Design the large wheel of a compound gear in a small greased gearbox; 600 a year. It sits on a steel pinion that runs on a 2 mm pin. The pinion offers a ground seat, 3.016 in diameter and 2.1 long, with a shoulder at its front end. Take that shoulder as zero, rearward positive.

A hardened pinion drives the wheel at 9.6 mm centres: 12 teeth, module 0.3, 20 degrees, profile shift +0.35, present from −0.1 to 4.7. The reduction is 52:12.

A fixed plate lies at −0.3 and a fixed wall at 2.2. The round room is 16.5 in diameter. Peak torque is 0.26 N m, or 33 N at the teeth, and it must pass to the seat without slip or play.

The ratio gives 52 teeth. The driving pinion is shifted out by 0.35, so the wheel is shifted in by the same amount to keep 9.6 mm centres. Its tip diameter is 16.0, which clears the room by a quarter of a millimetre all round.

A width of 2 mm leaves 0.3 to the plate and 0.2 to the wall. Flank pressure at peak is about 190 x 2.5 x √(33 / (2 x 3.6) x 1.23) = 1,130 MPa. That rules out brass, so the wheel is hobbed from 16MnCr5, case-hardened and ground.

The bore is 3.00, pressed on the 3.016 seat. That interference gives about 290 MPa between the two and grips 0.12 x 290 x π x 3² x 1.9 / 2 = 0.93 N m, over three times the peak, so no key or pin is needed. A 0.1 chamfer starts the wheel on its seat.

The part in build123d (millimetres):

```python
"""Second wheel. z = 0 is its front face, on the pinion's shoulder; Z points forward, so the rear face is at z = -2."""

import math
from build123d import *

LEAD_IN = 0.3
STEEL_WHEEL = (0.3, 52, -0.35, 0.01)
PRESSURE_ANGLE = 20


def tip_d(gear):
    return gear[0] * (gear[1] + 2 + 2 * gear[2])


PIN_D = 2.01
PIN_PLAY = 0.05
SMALL_BREAK = 0.1
SECOND = (6.3, 3, 2.1, 0.016, PIN_D + PIN_PLAY)
SECOND_WIDTH = 2
DOWN = (Align.CENTER, Align.CENTER, Align.MAX)


def lead_in(d, size=LEAD_IN, angle=90):
    """The room of a chamfer at a hole's mouth, down from z = 0."""
    with BuildPart() as cone:
        Cone(d / 2 - size, d / 2 + size, 2 * size / math.tan(math.radians(angle / 2)), align=DOWN)
    return cone.part


def flank(gear):
    """(radius, half tooth angle) from the root to the tip of an involute tooth."""
    module, teeth, shift, thinner = gear
    alpha = math.radians(PRESSURE_ANGLE)
    pitch, tip = module * teeth / 2, tip_d(gear) / 2
    base, root = pitch * math.cos(alpha), tip - 2.25 * module
    thickness = module * (math.pi / 2 + 2 * shift * math.tan(alpha)) - thinner

    def half(r):
        roll = math.acos(min(base / r, 1))
        return math.degrees(thickness / 2 / pitch + math.tan(alpha) - alpha - math.tan(roll) + roll)

    start = max(base, root + 0.2 * module)
    return [(r, half(r)) for r in (root, start, (start + tip) / 2, tip)]


def polar(r, degrees):
    return r * math.cos(math.radians(degrees)), r * math.sin(math.radians(degrees))


def toothed(gear):
    """The outline of a spur gear, with a tooth on +X."""
    (root, _), *curve = flank(gear)
    (foot, wide), step = curve[0], 360 / gear[1]
    with BuildSketch() as outline:
        with BuildLine():
            for k in range(gear[1]):
                for side in (-1, 1):
                    ThreePointArc(*[polar(r, k * step + side * a) for r, a in curve])
                Line(*[polar(curve[-1][0], k * step + side * curve[-1][1]) for side in (-1, 1)])
                ThreePointArc(polar(foot, k * step + wide), polar(root, (k + 0.5) * step), polar(foot, (k + 1) * step - wide))
        make_face()
    return outline.sketch


gear = STEEL_WHEEL
width = SECOND_WIDTH
bore = SECOND[1]

with BuildPart() as part:
    extrude(toothed(gear), amount=width, dir=(0, 0, -1))
    Hole(bore / 2)
    add(lead_in(bore, SMALL_BREAK), mode=Mode.SUBTRACT)

result = part.part
```
